Two mitre gears meet inside a robot's wrist, and each needs a housing for its shaft's bearings that slides into the wrist body as a unit. One design for both, 800 a year.

Distances run outward from the point where the shafts cross. The gear's hub, 16 mm across, ends at 20 mm, and a 0.5 mm shim follows. Two ball bearings, 6 × 13 × 5 mm, sit at 20.5 and at 31 mm, pressed on the shaft against an 8 mm collar between them. The wrist body offers a 25 mm bore that starts at 14 mm, and M3 set screws at 20 mm.

One of the two is also the wrist's pivot: a 17 × 26 × 5 mm bearing sits on it from 31 to 36 mm, with 200 N on it at rest and 600 N in a hard stop. The bearing's outer ring is in a fixed fork, clear of the 25 mm bore.

The pivot decides the shape, and the other place simply uses the same part. Outside, a 25 mm body fits the wrist's bore, a 19 mm shoulder stops the pivot bearing at 31 mm, and a 17 mm journal carries it to 36 mm.

Inside, each end has a 13 mm bearing seat with an 11 mm bore between. The journal's wall is thus only 2 mm, so I turn the part from steel C45. With 600 N on a lever of 2.5 mm, the 17/13 mm section sees 1,500/317 = 5 MPa.

The shaft's bearings are tight on the shaft and slide in their seats. The outer seat is 0.1 mm deeper than its bearing needs, so the pair is never squeezed.

Toward the gear a skirt runs on for 6.5 mm, bored to 18 mm round the hub, so that the body is 14.5 mm long in all and guides better. The set screws press into a groove 24 mm across, where their burrs cannot jam the cartridge in its bore.

The model, in build123d:

```python
"""Bevel cartridge. z runs outward along the shaft; z = 0 is the mouth of the inner bearing's seat, 20.5 mm from the point where the shafts cross."""

from collections import namedtuple
from build123d import *

LEAD = 0.5  # lead-in chamfer of the body, at the skirt's end; seats and journal have 0.3
FIT = 0.03  # the body's clearance in the wrist's bore, taken off the body
PRESS = 0.008
SLIP = 0.01
Bearing = namedtuple("Bearing", "bore outside width parting row")  # parting: the diameter between the rings; row: a ball's or a roller's size
SMALL_BEARING = Bearing(6, 13, 5, 8.2, 2)
CHEEK_BEARING = Bearing(17, 26, 5, 19.9, 2.4)
CARTRIDGE = (25, 8, 19, 10.5, 15.5)  # body and its outer end, shoulder and its end, the journal's end, all from z = 0; with the skirt the part is 22 long
CARTRIDGE_SKIRT, CARTRIDGE_GROOVE = (18, 6.5), (24, 3.6)  # the skirt round the gear's hub: bore and length; the set screws' groove: floor and width
MESH_SHIM = 0.5
END_PLAY = 0.1


def outline(points, plane=Plane.XY):
    """A sketch through points; a third number rounds that corner."""
    with BuildSketch(plane) as shape:
        Polygon(*[p[:2] for p in points], align=None)
        for x, y, *radius in points:
            if radius:
                fillet(shape.vertices().sort_by_distance((x, y, 0))[0], radius[0])
    return shape.sketch


def bevelled(r, z, dr, dz, by=LEAD):
    """A chamfered corner at (r, z), from its round face to its flat face; dr and dz point along those."""
    return [(r, z + dz * by), (r + dr * by, z)]


CARTRIDGE_R, CARTRIDGE_SEAT, CARTRIDGE_JOURNAL = (CARTRIDGE[0] - FIT) / 2, (SMALL_BEARING.outside + SLIP) / 2, (CHEEK_BEARING.bore + PRESS) / 2
CARTRIDGE_LAND = (SMALL_BEARING.width, CARTRIDGE[4] - SMALL_BEARING.width - END_PLAY)
CARTRIDGE_PROFILE = [*bevelled(CARTRIDGE_SEAT, 0, 1, 1, 0.3), (CARTRIDGE_SKIRT[0] / 2, 0), (CARTRIDGE_SKIRT[0] / 2, -CARTRIDGE_SKIRT[1]), *bevelled(CARTRIDGE_R, -CARTRIDGE_SKIRT[1], -1, 1)[::-1],
                     *[(r, side * CARTRIDGE_GROOVE[1] / 2 - MESH_SHIM) for side in (-1, 1) for r in (CARTRIDGE_GROOVE[0] / 2, CARTRIDGE_R)[::side]],
                     (CARTRIDGE_R, CARTRIDGE[1]), (CARTRIDGE[2] / 2, CARTRIDGE[1]), (CARTRIDGE[2] / 2, CARTRIDGE[3]), (CARTRIDGE_JOURNAL, CARTRIDGE[3]), *bevelled(CARTRIDGE_JOURNAL, CARTRIDGE[4], -1, -1, 0.3),
                     *bevelled(CARTRIDGE_SEAT, CARTRIDGE[4], 1, -1, 0.3)[::-1], (CARTRIDGE_SEAT, CARTRIDGE_LAND[1]), (5.5, CARTRIDGE_LAND[1]), (5.5, CARTRIDGE_LAND[0]), (CARTRIDGE_SEAT, CARTRIDGE_LAND[0])]
profile = CARTRIDGE_PROFILE
plane = Plane.XY

with BuildPart() as body:
    revolve(outline(profile, Plane(plane.origin, plane.x_dir, -plane.y_dir)), Axis(plane.origin, plane.z_dir))

result = body.part
```
